Each leg of the drone's landing gear plugs into a socket under the frame and can be replaced after a crash. Please design the socket.

It is fixed for good to the flat underside of an aluminium bracket, 36 by 42 mm, with the leg's axis near the middle. The leg leans 18.1° from square to that face. It is a 22 mm tube whose end stops 6 mm short of the bracket, measured along its axis. An M5 bolt crosses the leg 26 mm from that end, level, and square to the plane in which the leg leans.

In a hard landing the foot pushes up with 417 N, and the bending at the bracket reaches 63 N m in the plane of the lean. Mud, fertiliser and washing water get everywhere. Yearly need: 2,000.

The socket is welded to the bracket all round, and bending at that weld settles the wall. Welding softens 6061-T6 to a yield of about 110 MPa close to the seam. A tube of 28 mm outside and 22.2 mm bore has a section modulus of 1,300 mm³, so 63 N m gives 48 MPa. At 25 mm outside it would be 109 MPa, with nothing in hand.

The part is a piece of tube, sawn at 18.1° at the top so that it meets the bracket all round, and square below. The bore leaves 0.1 mm a side for the leg to slide in. Along its axis the socket is 46 mm long, so it holds 40 mm of leg.

The 5.5 mm cross hole lies 32 mm from the bracket. Because the bolt is square to the plane of the lean, the hole sits where bending stress is least. It leaves 14 mm to the lower end. Socket and bracket are anodised together after welding.

The model, in build123d:

```python
"""Leg socket. The origin is where the leg's axis meets the bracket; z runs down the leg, x along the cross bolt."""

import math
from collections import namedtuple
from build123d import *

Bore = namedtuple("Bore", "at along d depth thread reamed sink", defaults=(0, False, 0))
PITCH = {3: 0.5, 4: 0.7, 5: 0.8, 6: 1.0}
CLEAR = {3: 3.4, 4: 4.5, 5: 5.5}
UP = (0, 0, 1)
DOWN = (0, 0, -1)
AFT = (-1, 0, 0)
BOTH = (1, -1)
BEAM_Z = 507
BEAM_H = 50
BEAM_BOTTOM = BEAM_Z - BEAM_H / 2
LEG_BOLT_XS = (177, 202)
LEG_D = 22
LEG_SPLAY, LEG_RAKE, LEG_Y = 8.5, 16, 156
BRACKET_FOOT_T = 6
LEG_SOCKET_D = 28
LEG_SOCKET_L = 46
LEG_CROSS_BOLT = 32
GLUE_GAP = 0.1


def polar(r, angle):
    return r * math.cos(math.radians(angle)), r * math.sin(math.radians(angle))


def facing(at, out):
    """The place of a screw, nut or washer whose +z points along out."""
    return Plane(at, z_dir=out).location


def outline(points, radius=0):
    area = sum(a[0] * b[1] - a[1] * b[0] for a, b in zip(points, [*points[1:], points[0]]))
    with BuildSketch() as sketch:
        Polygon(*(points if area > 0 else points[::-1]), align=None)
        if radius:
            fillet(sketch.vertices(), radius)
    return sketch.sketch


def turned(profile, axis="Z"):
    """A solid of revolution from (diameter, place along the axis) points."""
    with BuildPart() as part:
        with BuildSketch(Plane.XZ):
            add(outline([(d / 2, s) if axis == "Z" else (s, d / 2) for d, s in profile]))
        revolve(axis=Axis.Z if axis == "Z" else Axis.X)
    return part.part


def ring(bore, d, length, z=0):
    return turned([(bore, z), (d, z), (d, z + length), (bore, z + length)])


def drilled(bores):
    """What drills, taps and countersinks take out."""
    cuts = []
    for b in bores:
        core = b.d - PITCH[b.d] if b.thread else b.d
        mouth = [(b.sink, 0), (b.d, (b.sink - b.d) / 2)] if b.sink else [(b.d, 0)]
        rest = [(b.d, b.thread), (core, b.thread), (core, b.depth)] if 0 < b.thread < b.depth else [(b.d, b.depth)]
        cuts.append(facing(b.at, b.along) * turned([(0, 0), *mouth, *rest, (0, b.depth + 0.3 * core)]))
    return cuts


ENDS = [Location(), Rot(Z=180)]


def point(place, x=0, y=0, z=0):
    return (place * Pos(x, y, z)).position


def way(place, direction):
    return point(place, *direction) - place.position


LEG_X, LEG_TOP = sum(LEG_BOLT_XS) / 2, BEAM_BOTTOM - BRACKET_FOOT_T
LOOPS = [end * Pos(0, LEG_Y, LEG_TOP) * Rot(X=LEG_SPLAY) for end in ENDS]


def leg_place(loop, side):
    """Where a leg's axis meets the bracket: z down the tube, x level, along its cross bolt."""
    down, out = polar(1, LEG_RAKE)
    along = way(loop, (side * out, 0, -down))
    return Plane(point(loop, side * LEG_X), x_dir=along.cross(Vector(UP)), z_dir=along).location


LEGS = [leg_place(loop, side) for loop in LOOPS for side in BOTH]
LEG_SOCKET_BORES = [Bore((LEG_SOCKET_D / 2, 0, LEG_CROSS_BOLT), AFT, CLEAR[5], LEG_SOCKET_D + 1)]

with BuildPart() as part:
    add(ring(LEG_D + 2 * GLUE_GAP, LEG_SOCKET_D, LEG_SOCKET_L + 10, -10))
    split(bisect_by=Plane((0, 0, 0), z_dir=way(LEGS[0].inverse(), DOWN)))
    add(drilled(LEG_SOCKET_BORES), mode=Mode.SUBTRACT)

result = part.part
```
